This sliding rod carries a valve's hand drive through a bellows into ultra-high vacuum. Distances run from its link pin, towards the user, valve shut. The pin is 6 mm and has 14.4 mm between head and clip; it holds a link 6 thick that swings up to 11° either way.

An edge-welded bellows, 32 outside and 20 inside, starts at 10.7 and surrounds the rod, with air inside it. A bronze bush of 16 bore guides the rod from 46.7 to 66.7. A drive nut, tapped M16 x 1 for 8 mm, starts at 66.7. A 10 mm screw passes through the nut and enters the rod by up to 31 mm as this draws back by 30. The tube around it all is 34.9 inside. Thrust is 1.5 kN, and baking 150 °C. Forty a year.

One solid piece has to be link joint, vacuum wall and guide, so I turn it from 304L bar, which also welds to the bellows. The bar must be electroslag remelted: in plain bar, threads of slag run lengthwise and can leak through a thin disk or lip.

The vacuum end is a fork with a 6.4 mm slot. Flats outside leave cheeks 3.9 thick, 14.2 over both, plus or minus 0.1. At 14.4 they would fill all the room between the pin's head and clip, and a fork slightly over size would keep the clip out of its groove; now 0.1 to 0.3 stays free. Beside the pin hole the cheeks keep about 46 mm² together, so 1.5 kN gives 33 MPa.

Next comes a 28 mm disk that closes the bellows. Its rim ends in a lip 0.3 thick and 32 across, thin enough to melt evenly with the bellows' end diaphragm.

The shaft is 15.92, to run in the bush, and ends in an M16 x 1 thread. A 10.5 mm bore, 34 deep, swallows the screw with 3 mm to spare. The rod is stressed most where this hollow part enters the bush: at 11° the link pushes sideways with 290 N, 46.7 mm away, which bends the shaft with 42 MPa. With 13 from the thrust that makes about 55 MPa, and 304L yields at about 130 when 150 °C hot. Over 32 mm of solid metal remains between bore and fork, so the bore cannot leak into the vacuum.

The model, in CadQuery:

```python
"""Stem. Along Z from its fork's pin; the drive screw runs into its hollow end."""

from math import atan2, cos, degrees, radians, sin, sqrt
import cadquery as cq

EDGE = 0.5
STEM_X = 32
PLAY = 0.2  # on each side of the link
CARRIAGE_PIN_Y = -66
PIN_D = 6
BUSH_PLAY = 0.08  # pressing a bush in closes its bore by 0.02 to 0.03, and leaves 0.05 to run in
ANCHOR_X = 54
ANCHOR_Y = -213
LINK_T = 6
UPPER_T = 4
PAST_CENTRE = 1
STEM_LINK_L = 23
CRANK_L = 25.5
CRANK_LEAD = 25
LINK_HALF = LINK_T / 2 + PLAY + UPPER_T
UPPER_ANGLE = degrees(atan2(CARRIAGE_PIN_Y - ANCHOR_Y, -ANCHOR_X)) - PAST_CENTRE
CRANK_PIN = (
    ANCHOR_X + CRANK_L * cos(radians(UPPER_ANGLE + CRANK_LEAD)),
    ANCHOR_Y + CRANK_L * sin(radians(UPPER_ANGLE + CRANK_LEAD)),
)
STEM_PIN_Y = CRANK_PIN[1] - sqrt(STEM_LINK_L**2 - (CRANK_PIN[0] - STEM_X) ** 2)
STROKE = 30
SCREW_D = 10
STEM_D = 16
FORK_D = 16
DISK_D = 28
DISK_AT = 225
DISK_T = 3
STEM_END = 291
STEM_BORE = (SCREW_D + 0.5, STROKE + 4)
BELLOWS_D = 32
LIP_T = 0.3
FORK_NOSE = 7
FORK_THROAT = 7
FORK_PLAY = 0.2  # between the pin's head and clip; the cheeks are 14.2 plus or minus 0.1 over both

r, disk, end = (STEM_D - BUSH_PLAY) / 2, DISK_AT + STEM_PIN_Y, STEM_END + STEM_PIN_Y

stem = (
    cq.Workplane("XZ")
    .polyline([
        (0, -FORK_NOSE),
        (FORK_D / 2 - 1, -FORK_NOSE),
        (FORK_D / 2, 1 - FORK_NOSE),
        (FORK_D / 2, disk),
        (DISK_D / 2, disk),
        (DISK_D / 2, disk + DISK_T - LIP_T),
        (BELLOWS_D / 2, disk + DISK_T - LIP_T),
        (BELLOWS_D / 2, disk + DISK_T),
        (r, disk + DISK_T),
        (r, end - EDGE),
        (r - EDGE, end),
        (0, end),
    ])
    .close()
    .revolve(360, (0, 0), (0, 1))
)
bore = cq.Workplane("XY", origin=(0, 0, end)).circle(STEM_BORE[0] / 2).extrude(-STEM_BORE[1])

fork = cq.Workplane("XY", origin=(0, 0, -FORK_NOSE))
slot = fork.rect(2 * FORK_D, LINK_T + 2 * PLAY).extrude(FORK_NOSE + FORK_THROAT)
flats = (
    fork.pushPoints([(0, s * (LINK_HALF - FORK_PLAY / 2 + 1)) for s in (-1, 1)])
    .rect(2 * FORK_D, 2)
    .extrude(FORK_NOSE + FORK_THROAT)
)
pin = cq.Workplane("XZ").circle(PIN_D / 2).extrude(FORK_D, both=True)

result = stem.cut(bore).cut(slot).cut(flats).cut(pin)
```
